- Leads gas to and from a vacuum pump head's two valves. Two heads in series per pump, 6,000 a year.
- Datum: centre of the underside.
- Plate below: 87 mm square, four M4 screws at ±34.5 mm, 1,000 N each, and a 3 mm pin standing 4 mm up at (−38, −20).
- Plate above: aluminium, 87 mm square and 3 mm thick; it takes the heads of the four screws.
- Valves on the plate below: inlet at (16, 0), outlet at (0, 16). Each: 20.5 mm disc, 8 mm flap, rim 1 mm deep here. The inlet flap shuts against this part; the outlet flap opens 1.8 mm up into it.
- Connections: both stages have their hose on one long side; stage one's outlet faces stage two's inlet.
- Hose barbs screw in (13.4 mm straight thread, 18 per inch); the link between heads pushes in. Both have a 10.9 mm spigot, 23.5 mm long, with an O-ring 21 mm deep for an 11 mm bore.
- Vapours: acetone, other solvents, acids.

One block can serve both stages if its two ports stand at right angles. Inlet faces +x and outlet +y, and the second block is turned a quarter.

PTFE withstands the vapours listed; I mill the block from plate. Both ports are identical, so either takes a barb or the link. The 14 mm deep thread only holds the barb. Behind it a cone leads the O-ring into a plain 11 mm bore, which seals.

A 5 mm duct runs in from each port and meets another drilled up from the valve. The 8 mm inlet flap overlaps its duct by 1.5 mm all round.

The height of 18 mm comes from the ports: it leaves 2.3 mm above and below the thread, and 1.7 mm between the seal bore and the outlet flap's pocket. A slot across that pocket lets gas round the open flap. The pin's 3.2 mm hole stops the block going on turned.

CAD program (FreeCAD, mm):

```python
"""Head block. Inlet port toward +x, outlet port toward +y; the second head is the same, turned a quarter."""

import FreeCAD as App
import Part
from FreeCAD import Vector
from math import radians, tan

M4_CLEAR = 4.5
HEAD = 87
HEAD_R = 5
HEAD_SCREW = 34.5
HEAD_SCREWS = [(a * HEAD_SCREW, b * HEAD_SCREW) for a in (-1, 1) for b in (-1, 1)]
BLOCK_H = 18
PORT_THREAD = 13.4
PORT_TAPPED, PORT_CORE, PORT_DRILLED, PORT_BORE, PORT_DEPTH, DUCT = 14, 12, 15.5, 11, 24.5, 5
LEAD_D, LEAD_ANGLE = 11.9, 30  # the cone that takes an O-ring into the seal bore
VALVE_AT = 16
RECESS_D = 21
RIM_GROOVE_W = 3
RIM_GROOVE_DEPTH = 1
POCKET_D = 12
LIFT = 1.8
BYPASS_L, BYPASS_W, BYPASS_DEPTH = 11.5, RIM_GROOVE_W, 1.5  # a slot in the outlet flap's pocket, which the open flap cannot cover
INLET_VALVE, OUTLET_VALVE, DUCT_DEPTH = (VALVE_AT, 0), (0, VALVE_AT), HEAD / 2 - VALVE_AT + DUCT / 2
PIN_AT = (-38, -20)
PIN_ROOM = 5
PIN_FREE = 3.2


def drilled(d, depth):
    """What a twist drill takes away, down from z = 0."""
    tip = 0.3 * d
    body = Part.makeCylinder(d / 2, depth, Vector(0, 0, -depth))
    return body.fuse(Part.makeCone(0, d / 2, tip, Vector(0, 0, -depth - tip)))


def head_layer(height):
    layer = Part.makeBox(HEAD, HEAD, height, Vector(-HEAD / 2, -HEAD / 2, 0))
    corners = [e for e in layer.Edges if e.BoundBox.ZLength > height / 2]
    layer = layer.makeFillet(HEAD_R, corners)
    for x, y in HEAD_SCREWS:
        layer = layer.cut(Part.makeCylinder(M4_CLEAR / 2, height, Vector(x, y, 0)))
    return layer


def lift_pocket():
    """The room that a flap opens into, down from z = 0."""
    depth = LIFT + BYPASS_DEPTH
    r = BYPASS_W / 2
    c = BYPASS_L / 2 - r
    a, b = Vector(-c, -r, -depth), Vector(c, -r, -depth)
    e, f = Vector(c, r, -depth), Vector(-c, r, -depth)
    slot = Part.Wire([
        Part.LineSegment(a, b).toShape(),
        Part.Arc(b, Vector(c + r, 0, -depth), e).toShape(),
        Part.LineSegment(e, f).toShape(),
        Part.Arc(f, Vector(-c - r, 0, -depth), a).toShape(),
    ])
    bypass = Part.Face(slot).extrude(Vector(0, 0, depth))
    pocket = Part.makeCylinder(POCKET_D / 2, LIFT, Vector(0, 0, -LIFT))
    return pocket.fuse(bypass).removeSplitter()


def rim_groove():
    return ring(RECESS_D, RECESS_D - 2 * RIM_GROOVE_W, RIM_GROOVE_DEPTH)


def ring(outside, bore, height):
    return Part.makeCylinder(outside / 2, height).cut(Part.makeCylinder(bore / 2, height))


def from_below(tool, at):
    """The tool turned over, to cut upward from the underside."""
    place = App.Placement(Vector(at[0], at[1], 0), App.Rotation(Vector(1, 0, 0), 180))
    return tool.transformed(place.toMatrix())


block = head_layer(BLOCK_H)

lead_h = 1 / tan(radians(LEAD_ANGLE))
port_tools = [
    Part.makeCylinder(PORT_BORE / 2, PORT_DEPTH, Vector(0, 0, -PORT_DEPTH)),
    Part.makeCylinder(PORT_THREAD / 2, PORT_TAPPED, Vector(0, 0, -PORT_TAPPED)),
    drilled(PORT_CORE, PORT_DRILLED),
    drilled(DUCT, DUCT_DEPTH),
    Part.makeCone(LEAD_D / 2 - 1, LEAD_D / 2, lead_h, Vector(0, 0, -PORT_DRILLED - lead_h)),
]
up = Vector(0, 0, 1)
for way in (Vector(1, 0, 0), Vector(0, 1, 0)):
    place = App.Placement(
        way * (HEAD / 2) + Vector(0, 0, BLOCK_H / 2),
        App.Rotation(up, way.cross(up), way, "ZXY"),
    )
    for tool in port_tools:
        block = block.cut(tool.transformed(place.toMatrix()))

for at in (INLET_VALVE, OUTLET_VALVE):
    block = block.cut(from_below(drilled(DUCT, BLOCK_H / 2), at))
    block = block.cut(rim_groove().translated(Vector(at[0], at[1], 0)))
block = block.cut(from_below(lift_pocket(), OUTLET_VALVE))
block = block.cut(from_below(drilled(PIN_FREE, PIN_ROOM), PIN_AT))

result = block.removeSplitter()
Part.show(result)
```
